Middle piece of a prosthetic index finger, between a stiff fork and a rubber fingertip. Datum: the fork's joint axis; y to the palm, z to the tip.

- The fork ends at z 10 in a rounded section 14.4 mm wide, y -7.2 to 5. From it stands a tang 7.6 mm wide, y -5.5 to 0.5, up to z 28.7, slightly tapered. The stub of the fork's moulding gate, at y -2.5 on the tang's end, needs room 3.6 mm wide and 0.8 mm high.
- A ridge on each side of the tang, z 17.8 to 20.6, stands up to 0.5 mm proud.
- A steel pin crosses the tang at y -2, z 26. Its ends stand about 0.45 mm proud.
- When the finger closes, the cord guide on the metal link behind the fork swings up to z 10.4, near y 3.7. It is 7.8 mm wide there.
- The fingertip begins at z 30.7, 10.8 mm wide, y -7.2 to 3.2. Its socket starts at y -1.8, leans 19° to the palm and tapers from about 4 to 3 mm over 11 mm.
- The tip pinches with 11 N at z 42.
- A touch on the fingertip's conductive skin must reach the steel pin.
- A technician pulls this piece off by hand to change a spring in the tang.
- We need 500 a year.

It has to come off by hand yet stay on in use, so I let the material be the catch. Moulded in TPU, the piece stretches over the tang's two ridges and closes behind them. Once it is seated, the walls over the ridges' crests are at most about 1.4 mm thick. On the way on and off, the walls nearer the fork must give, by 0.3 to 0.4 mm on each side, and they are thicker: 1.9 mm next to the ridges and 3.2 mm at the mouth. Whether a hand can pull the piece off is to be tried on the first mouldings. The pocket follows the tang with 0.06 mm of play over its full 18.7 mm, so the pinch is carried by that length and not by the ridges. Only the palm wall starts later, at z 12.3, to clear the cord guide; the pinch presses on the back wall there.

Outside, the section runs on from the fork's, narrows to a waist 10.8 mm wide and meets the fingertip's section at z 30.7. A tapered peg, leaning 19°, fills the fingertip's socket and is cut flat at z 40.5. The fingertip is glued on it.

TPU doesn't conduct, so the finished piece is dipped in silver lacquer, pocket included. The ends of the steel pin press into the coated pocket wall and take the charge on. How long that coat lasts through repeated removal is to be tested.

The part in build123d (millimetres):

```python
"""Index phalanx."""

import math
from build123d import *

GUIDE_HALF = 3.9
FORK_SEAM = 10
TANG_HALF = 3.8
TANG_Y = (-5.5, 0.5)
TANG_TOP = 28.7
BARB, BARB_Y = [(3, 17.6), (4.15, 18), (4.15, 18.6), (3, 23)], (-4, -1)  # x, z of the two barbs on which the phalanx snaps
GATE_AT, GATE_ROOM = (0, -2.5, TANG_TOP), (3.6, 0.8)  # the fork is gated on its tang; the phalanx has a pocket over the vestige
PHALANX_TOP, PEG_Y, PEG_BEND, PEG_D, PEG_LONG, PEG_TOP = 30.7, -1.8, 19, 4, 11, 40.5
PHALANX_ROWS = [(FORK_SEAM, 7.1, -7.1, 4.9, 2.8), (13.4, 6.3, -6.8, 4, 2.6), (17, 5.7, -6.7, 3.4, 2.5), (20.5, 5.4, -6.9, 3, 2.4), (24, 5.4, -7.2, 2.9, 2.4), (27.4, 5.5, -7.5, 3, 2.4), (PHALANX_TOP, 5.4, -7.2, 3.2, 2.4)]
Y = Vector(0, 1, 0)
Z = Vector(0, 0, 1)
CUT = Mode.SUBTRACT


def polar(r, angle):
    return r * math.cos(math.radians(angle)), r * math.sin(math.radians(angle))


def outline(points):
    """A sketch through (u, v) or (u, v, corner radius)."""
    with BuildSketch() as sketch:
        turn = sum(a[0] * b[1] - a[1] * b[0] for a, b in zip(points, [*points[1:], points[0]]))
        Polygon(*[p[:2] for p in (points if turn > 0 else points[::-1])], align=None)
        for u, v, r in (p for p in points if len(p) > 2 and p[2]):
            fillet(sketch.vertices().sort_by_distance((u, v, 0))[0], r)
    return sketch.sketch


def oblong(u0, v0, u1, v1, r=0):
    return outline([(u0, v0, r), (u1, v0, r), (u1, v1, r), (u0, v1, r)])


def through(sketch, y0, y1, mode=Mode.ADD):
    """Extrudes a sketch in (x, z) from y0 to y1."""
    return extrude(Plane.XZ.offset(-y0) * sketch, y1 - y0, dir=Y, mode=mode)


def peg(at, along, d, long, end=None):
    """A round or, with another diameter at its end, tapered pin."""
    plane = Plane(at, z_dir=along)
    return Solid.make_cone(d / 2, end / 2, long, plane) if end else Solid.make_cylinder(d / 2, long, plane)


def sleeve(rows):
    """A smooth solid through rows of z, half width, back, palm and fullness (2 is an ellipse)."""
    sections = []
    for z, half, y0, y1, n in rows:
        rays = [polar(1, 15 * k) for k in range(24)]
        reach = [(abs(c) ** n + abs(s) ** n) ** (-1 / n) for c, s in rays]
        points = [Vector(half * c * r, (y0 + y1) / 2 + (y1 - y0) / 2 * s * r, z) for (c, s), r in zip(rays, reach)]
        sections.append(Wire([Edge.make_spline(points, periodic=True, parameters=list(range(25)))]))
    return Solid.make_loft(sections)


def wedge(half0, half1, z0, z1, y0=-40, y1=40):
    """A drafted slab between two faces across X."""
    sketch = outline([(-half0, z0), (half0, z0), (half1, z1), (-half1, z1)])
    return Solid.extrude((Plane.XZ.offset(-y0) * sketch).face(), Y * (y1 - y0))


def fork_relief():
    return wedge(GUIDE_HALF + 1.35, GUIDE_HALF + 1.15, 0, 12.3, TANG_Y[1], 14)


def drafted_tang(half, back, palm, z0, z1, taper, play):
    sections = [(Plane.XY.offset(z) * oblong(-half - grow, back - grow, half + grow, palm + grow, 1)).wire() for z, grow in ((z0 - play, play), (z1 + play, play - taper))]
    return Solid.make_loft(sections, ruled=True)


def tang(play=0.0):
    with BuildPart() as part:
        add(drafted_tang(TANG_HALF, *TANG_Y, FORK_SEAM, TANG_TOP, 0.3, play))
        for side in (-1, 1):
            through(outline([(side * (x + play), z + play * step) for (x, z), step in zip(BARB, (-1, -1, 1, 1))]), BARB_Y[0] - play, BARB_Y[1] + play)
    return part.part


def tip_peg(y, z, bend, play=0.0):
    """The peg on which a rubber tip is glued."""
    way = Vector(0, *polar(1, bend)[::-1])
    return peg(Vector(0, y, z) - way * 1.5, way, PEG_D + play, PEG_LONG + 1.5 + play, PEG_D - 1 + play)


def phalanx_room():
    with BuildPart() as room:
        add(tang(0.06))
        add(fork_relief())
        add(peg(GATE_AT, Z, *GATE_ROOM, GATE_ROOM[0] - 0.2))
    return room.part


def phalanx_body():
    with BuildPart() as body:
        add(sleeve(PHALANX_ROWS))
        add(tip_peg(PEG_Y, PHALANX_TOP, PEG_BEND))
        split(bisect_by=Plane.XY.offset(PEG_TOP), keep=Keep.BOTTOM)
    return body.part


with BuildPart() as phalanx:
    add(phalanx_body())
    add(phalanx_room(), mode=CUT)

result = phalanx.part
```
